Job: turn with a spindle's rear end and keep dust and splashes away from the lip seal behind it.

Datum is a shoulder on the shaft, 85.5 mm in diameter; distances run rearward. The shaft has a relief groove from 0 to 5 mm, then an M80 x 2 thread to 16 mm, then a 75 mm seat. The stationary cap round the seal has its outer face at 6 mm. In that face is a 122 mm recess whose floor lies at -1 mm. A pulley's bush begins at 36 mm, and there is no access from the side once the pulley is on.

It turns at 200 rpm and carries no load beyond its own tightening. It comes off whenever the seal is changed. 60 per year.

The shroud makes a stepped gap with the cap, so dirt has to turn two corners before it reaches the seal. A 120 mm spigot, 7 mm long, enters the recess with 1 mm of clearance at its end and round its side. Behind it, a 175 mm flange covers the recess, again 1 mm off the cap's face.

It screws straight onto the shaft's M80 x 2 thread and stops against the shoulder, which sets the gaps without adjustment. The ring is 14 mm long, so about 9 mm of thread engages behind the relief groove. That is plenty for a part with no working load.

C45 ring stock is turned in two chuckings. Two 8 mm holes, 6 mm deep on a 102 mm circle, take a pin spanner from the rear. They are blind, so they open no path to the seal.

The part in CadQuery (millimetres):

```python
"""Shroud."""

import cadquery as cq

MAZE_DEPTH = 7
REAR_MAZE_D = 120
SHROUD_D, SHROUD_T = 175, 7
SHROUD_BORE, SPANNER_CIRCLE, SPANNER_D, SPANNER_DEPTH = 80, 102, 8, 6  # screwed on with a pin spanner
CHAMFER = 0.5

maze = cq.Workplane("XY").circle(REAR_MAZE_D / 2).extrude(MAZE_DEPTH).faces("<Z").edges().chamfer(CHAMFER)

shroud = (
    cq.Workplane("XY", origin=(0, 0, MAZE_DEPTH))
    .circle(SHROUD_D / 2)
    .extrude(SHROUD_T)
    .edges("%CIRCLE")
    .chamfer(CHAMFER)
    .union(maze)
    .faces(">Z")
    .workplane(origin=(0, 0, 0))
    .hole(SHROUD_BORE)
    .edges(cq.selectors.RadiusNthSelector(0))
    .chamfer(CHAMFER)
    .faces(">Z")
    .workplane(origin=(0, 0, 0))
    .polarArray(SPANNER_CIRCLE / 2, 0, 360, 2)
    .hole(SPANNER_D, SPANNER_DEPTH)
)

result = shroud
```
